- Job: close the power socket of a servo motor until its cable is fitted, keeping jets of water off the contacts. Pushed on and pulled off by hand.
- Datum: the flat top of the socket's base, about 24.9 x 17.9 mm.
- A shroud rises from the middle of it: 13.5 x 7.5 mm at its foot, corner radius 2, 6.2 mm high, 1° draft. The contacts lie inside, below its rim.
- Screw recesses and threaded inserts in the base lie within 23.1 x 14.3 mm. They should be covered from dirt, but need no seal.
- No load but the hand's pull.
- One a motor, so 10,000 a year.

The only surface that needs sealing is the shroud, so the cap grips that. A soft TPE moulding stretches over it without a separate seal.

The gripping room starts 1.7 mm above the base and is 13.0 x 7.0 mm there, 0.4 mm under the shroud each way. It has the same 1° draft, so the squeeze stays even over the shroud's upper 4.5 mm. The room ends 7.1 mm above the base and leaves 0.9 mm above the shroud, so the cap seats on the base before it bottoms. The dome's walls are just under 1 mm and its roof 0.8 mm.

Round the dome runs a low skirt, 23.5 x 16.5 mm and 2.5 mm high, hollowed to a 0.8 mm wall. It covers the screws and inserts. A 1.3 mm blend joins dome and skirt, where the pull of a hand bends the cap. It parts at the rim, so both rooms come off a plain core.

CAD program (CadQuery, mm):

```python
"""Power cap."""

import cadquery as cq

MOULD_DRAFT = 1
POWER_CAP, POWER_DOME = (23.5, 16.5, 2.5), (15, 9, 7.9)
POWER_SHROUD = (13.5, 7.5, 6.2)
CAP_WALL = 0.8
CAP_GRIP = 0.4


def rounded(size, r):
    return cq.Sketch().rect(size[0], size[1]).vertices().fillet(r)


def drafted(sketch, amount, draft, z=0):
    """The sketch extruded along z, its walls leaning in by the draft (out, if that is negative)."""
    return cq.Workplane("XY", origin=(0, 0, z)).placeSketch(sketch).extrude(amount, taper=draft)


def less(size, wall):
    return size[0] - 2 * wall, size[1] - 2 * wall


skirt = POWER_CAP
dome = POWER_DOME
skirt_room = (*less(POWER_CAP, CAP_WALL), 0.7)
dome_room = (*less(POWER_SHROUD, CAP_GRIP / 2), 2 - CAP_GRIP / 2)
roof = CAP_WALL
blend = 1.3

cap = drafted(rounded(skirt, 1.4), skirt[2], 2).faces(">Z").edges().fillet(0.5)
cap = cap.union(
    drafted(rounded(dome, 1.5), dome[2] - skirt[2], MOULD_DRAFT, skirt[2])
    .faces(">Z")
    .edges()
    .fillet(0.8)
)

# the foot of the dome, where it meets the shoulder
foot = cq.selectors.BoxSelector(
    (-dome[0] / 2 - 0.1, -dome[1] / 2 - 0.1, skirt[2] - 0.1),
    (dome[0] / 2 + 0.1, dome[1] / 2 + 0.1, skirt[2] + 0.1),
    boundingbox=True,
)
cap = cap.edges(foot).fillet(blend)

cap = cap.cut(drafted(rounded(skirt_room, skirt_room[2]), skirt[2] - roof, MOULD_DRAFT))
cap = cap.cut(drafted(rounded(dome_room, dome_room[2]), dome[2] - roof, MOULD_DRAFT))

result = cap
```
